Design the plate that joins a gearmotor to the frame of a small conveyor. All positions are from the output shaft's axis. On one side is a NEMA 23 gearbox with a 57 mm square face, a 38.1 mm pilot 1.6 mm high, and four M5 threads on a 47.14 mm square. On the other side stand two upright bars, 10 mm thick and 86 mm high, centred 35 mm left and right; each has M5 threads in its end, 18 mm above and below the axis. The 14 mm shaft passes through to a coupling 19 mm from the gearbox's face. Gearbox and motor weigh 2 kg and overhang by 129 mm; peak torque is 5.7 N m. Yearly need: 60.

Two screw patterns have to share one plate without blocking each other. The gearbox screws enter from the bar side, with their heads in recesses 5.4 mm deep that clear the bars by 1.7 mm. The plate's own screws enter from the gearbox side at ±35 mm, where their heads just clear the 57 mm case.

The outline follows the bars: 80 × 86 mm. A thickness of 10 mm leaves 4.6 mm under the sunk heads and ends 9 mm short of the coupling.

Loads are small. The gearbox's four screws, on a 33.3 mm radius, share 5.7 N m at 43 N each, and the motor's overhang adds about 1.2 N m. Alignment decides the process, so the plate is milled from 6061 flat bar, with the pilot bored to 38.15 mm right through. The screw holes have clearance; the pilot alone centres the gearbox. Anodising protects the surface.

The model, in build123d:

```python
"""Motor plate."""

from build123d import *

CLEARANCE = {3: 3.4, 4: 4.5, 5: 5.5, 6: 6.6, 8: 9}
HEAD_ROOM = {3: 6.2, 4: 7.5, 5: 9.5, 6: 11, 8: 14}
LEAD_IN = 0.5
PLATE_TOP = 43
BOX_W, BOX_T, CHEEK_SCREW_Z = 80, 10, 18
CHEEK_X = (BOX_W - BOX_T) / 2
NEMA_PILOT = 38.1
NEMA_HOLES = 47.14
UP, DOWN = Rot(0, 0, 0), Rot(180, 0, 0)
HANGING = (Align.CENTER, Align.CENTER, Align.MAX)


def facing(way, *points):
    """Places at the points whose z axis points that way: out of a hole, or up a screw's head."""
    return [Pos(*point) * way for point in points]


def both(size):
    return (-size, size)


def square(side, z=0):
    return [(x, y, z) for x in both(side / 2) for y in both(side / 2)]


def drill(spots, d, depth):
    with Locations(*spots):
        Cylinder(d / 2, depth, align=HANGING, mode=Mode.SUBTRACT)


def cone(spots, d, depth):
    with Locations(*spots):
        Cone(d / 2, d / 2 + depth, depth, align=HANGING, mode=Mode.SUBTRACT)


def counterbore(spots, m, depth):
    drill(spots, CLEARANCE[m], depth)
    drill(spots, HEAD_ROOM[m], m + 0.4)


def seat(spots, d, depth):
    """A reamed or bored seat with its lead-in."""
    drill(spots, d, depth)
    cone(spots, d, LEAD_IN)


BOX_HOLES = facing(UP, *[(x, y, 0) for x in both(CHEEK_X) for y in both(CHEEK_SCREW_Z)])
GEARBOX_HOLES = facing(DOWN, *square(NEMA_HOLES, -BOX_T))

with BuildPart() as plate:
    Box(BOX_W, 2 * PLATE_TOP, BOX_T, align=HANGING)
    seat([UP], NEMA_PILOT + 0.05, BOX_T)
    counterbore(GEARBOX_HOLES, 5, BOX_T)
    drill(BOX_HOLES, CLEARANCE[5], BOX_T)

result = plate.part
```
